Crank shaft for the lift of a tripod column. All positions run along its axis from the middle of the pinion, positive toward the crank.

- Pinion: 11 mm wide, centred on 0, hexagonal bore 5.1 mm across flats. The shaft must locate it on the crank side.
- Near bearing: 6.15 mm bore, from 7.35 to 22.5.
- Far bearing: 4.95 mm bore, from −5.8 to −8.5.
- Retaining clip: DIN 6799 size 5, 0.7 mm thick, sits against the near bearing's inner face.
- Crank head: nylon, moulded onto the shaft. It is 10.5 mm in diameter from 23 to 33.3, then 16 mm. A slot for the arm cuts into it from the outer end down to 39.6.

The shaft goes in from the crank side, through the pinion. A hard pull on the crank gives 2.6 N·m. Damp air; we need 30,000 a year.

Since the shaft enters from one side, every section must pass through the one before it. It steps down from 6 mm round to a 5 mm hexagon, 5.77 mm over its corners, and then to a 4.8 mm stub 3 mm long in the far bearing. The step at 5.5 mm locates the pinion.

The hexagon is the weakest in twist: 2,630 N·mm / (0.188 × 5³) = 112 MPa. Cold-heading steel carries that.

The clip's groove, 5 mm in diameter and 0.75 mm wide, starts at 6.5 mm, so the clip lies just inside the bearing's face.

At the crank end a hexagonal head, 8 mm across flats and 4.5 mm long, keys the nylon. It starts at 33.5 mm, where the crank head is 16 mm thick, and ends at 38 mm, leaving 1.6 mm of nylon below the arm's slot.

The stepped shape suits cold heading, with the groove rolled in. Zinc plating keeps off rust.

CAD program (FreeCAD, mm):

```python
"""Shaft."""

from math import cos, radians, sin

import FreeCAD as App
import Part
from FreeCAD import Vector

PINION_W = 11
SHAFT_D, SHAFT_HEX, STUB_D, STUB_L, CLIP_AT, CLIP_D, CLIP_W = 6, 5, 4.8, 3, 6.5, 5, 0.75
SHAFT_HEAD, INSERT_AF, INSERT_H = 33.5, 8, 4.5  # start, width across flats and length of the hexagonal head that keys the crank head


def cylinder(diameter, start, end):
    """A round bar along z."""
    return Part.makeCylinder(diameter / 2, end - start, Vector(0, 0, start))


def hexagon(across_flats, start, length):
    """A hexagonal bar along z, with a corner on +x."""
    r = across_flats / 2 / cos(radians(30))
    points = [Vector(r * cos(radians(a)), r * sin(radians(a)), start) for a in range(0, 360, 60)]
    return Part.Face(Part.makePolygon(points + points[:1])).extrude(Vector(0, 0, length))


def make_shaft():
    # z = 0 in the middle of the pinion; its hexagon head is moulded into the crank head
    shaft = cylinder(SHAFT_D, PINION_W / 2, CLIP_AT)
    return shaft.multiFuse([
        cylinder(CLIP_D, CLIP_AT, CLIP_AT + CLIP_W),
        cylinder(SHAFT_D, CLIP_AT + CLIP_W, SHAFT_HEAD),
        hexagon(SHAFT_HEX, -PINION_W / 2, PINION_W),
        cylinder(STUB_D, -PINION_W / 2 - STUB_L, -PINION_W / 2),
        hexagon(INSERT_AF, SHAFT_HEAD, INSERT_H),
    ]).removeSplitter()


result = make_shaft()
Part.show(result)
```
